The front end of a servo motor needs a bracket that carries the rotor's front bearing and joins the motor to a gearbox. Zero is the joint with the motor frame; forward is positive.
- Frame: bore 54.1 mm, 4 mm deep, with four M3 threads at radius 30, at 39°, 141°, 219° and 321°. Its outside has flats at 0° and 180°, 29 mm from the axis.
- Bearing 6001 (28 mm outside, 8 mm wide) from −3 to 5 mm; a light spring pushes it forward.
- Shaft seal 12 × 22 × 5 from 9 to 14 mm, against grease in front.
- Gearbox adapter: flat face at 11 mm, 76 mm across, with a 50 mm bore 3.5 mm deep and two M4 threads at radius 34, at 0° and 180°.

The rotor has 0.5 mm of air gap and turns at 18,480 rpm. Reaction torque is 3.5 N m. Keep within 80 mm across. Make 400 a year.

The 0.5 mm air gap decides how this part is made. Bearing seat and frame spigot are turned in one chucking, so the rotor stays centred in the stator. Loads are small, so 6061 will do, and it leads heat to the gearbox.

The flange is 75 mm across and 11 mm thick. Behind it a 54.05 mm spigot enters the frame by 3 mm, and in front a 49.95 mm spigot enters the adapter by 3 mm. Between bearing and seal a 19 mm bore leaves a shoulder 4 mm thick, which takes the spring's push.

Four M3 screws tie the flange to the frame from the front, where the adapter must lie flat. Their heads sit in notches 4 mm deep. A 3 mm head on a 0.45 mm washer ends 0.55 mm under the face. Two 4.5 mm holes at radius 34 take the screws to the adapter. These come from behind, and their 7 mm heads clear the frame's flats by 1.5 mm.

CAD program (FreeCAD, mm):

```python
"""Motor flange."""

import math
import FreeCAD as App
import Part
from FreeCAD import Vector

FIT = 0.05
EDGE = 0.4
CLEAR = {2: 2.4, 2.5: 2.9, 3: 3.4, 4: 4.5, 5: 5.5}
MOTOR_FLANGE_L = 11
B6001 = (12, 28, 8, 17.1)
MOTOR_SEAL = (12, 22, 5)
SPIGOT_L = 3
TIE_R = 30
TIE_ANGLES = (39, 141, 219, 321)
NOTCH_W = 6.5
STATOR_D = 54
STATOR_BOND = 0.1
FRAME_BORE = STATOR_D + STATOR_BOND
MOTOR_FLANGE_D = 75
MOTOR_PILOT = 50
MOTOR_SCREW_R = 34
FLANGE_NOTCH_DEPTH = 4  # the tie screws' heads, on their washers, stay clear of the adapter's face
MOTOR_FLANGE_END = MOTOR_FLANGE_L + SPIGOT_L
MOTOR_FLANGE_OUT = [(-SPIGOT_L, FRAME_BORE - FIT), (0, MOTOR_FLANGE_D), (MOTOR_FLANGE_L, MOTOR_PILOT - FIT), (MOTOR_FLANGE_END, 0)]
MOTOR_FLANGE_IN = [(-SPIGOT_L, B6001[1]), (B6001[2] - SPIGOT_L, 19), (MOTOR_FLANGE_END - MOTOR_SEAL[2], MOTOR_SEAL[1]), (MOTOR_FLANGE_END, 0)]


def polar(r, angle):
    return r * math.cos(math.radians(angle)), r * math.sin(math.radians(angle))


def ring_of(r, angles=(0, 180)):
    return [polar(r, a) for a in angles]


def contour(steps, inside=False, lead=45):
    """The (r, z) corners of a turned outline, with a chamfer on every edge that stands out."""
    out = -1 if inside else 1
    radii = [None] + [d / 2 for _, d in steps[:-1]] + [None]
    points = []
    for (z, _), before, after in zip(steps, radii, radii[1:]):
        rise = 9 if before is None else -9 if after is None else out * (after - before)
        c = min(EDGE, abs(rise) / 2)
        run = c / math.tan(math.radians(lead))
        if rise > 0:
            points += [(before, z)] * (before is not None) + [(after - out * c, z), (after, z + run)]
        else:
            points += [(before, z - run), (before - out * c, z)] + [(after, z)] * (after is not None)
    return points


def half_section(outside, inside):
    corners = contour(outside) + contour(inside, True)[::-1]
    points = [Vector(r, 0, z) for r, z in corners]
    return Part.Face(Part.makePolygon(points + points[:1]))


def notches(angles, z, depth, r=TIE_R, width=NOTCH_W):
    """Seats for screw heads, open to the outside."""
    w = width / 2
    a, b = Vector(r + 12, w, z), Vector(r, w, z)
    c, d = Vector(r, -w, z), Vector(r + 12, -w, z)
    outline = Part.Wire([
        Part.LineSegment(a, b).toShape(),
        Part.Arc(b, Vector(r - w, 0, z), c).toShape(),
        Part.LineSegment(c, d).toShape(),
        Part.LineSegment(d, a).toShape(),
    ])
    seat = Part.Face(outline).extrude(Vector(0, 0, depth))
    return [seat.rotated(Vector(0, 0, 0), Vector(0, 0, 1), angle) for angle in angles]


def holes(points, d):
    return [Part.makeCylinder(d / 2, MOTOR_FLANGE_END + SPIGOT_L + 2, Vector(x, y, -SPIGOT_L - 1)) for x, y in points]


flange = half_section(MOTOR_FLANGE_OUT, MOTOR_FLANGE_IN).revolve(Vector(0, 0, 0), Vector(0, 0, 1), 360)
flange = flange.cut(notches(TIE_ANGLES, MOTOR_FLANGE_L - FLANGE_NOTCH_DEPTH, FLANGE_NOTCH_DEPTH))
flange = flange.cut(holes(ring_of(TIE_R, TIE_ANGLES), CLEAR[3]))
flange = flange.cut(holes(ring_of(MOTOR_SCREW_R), CLEAR[4]))

result = flange
Part.show(result)
```
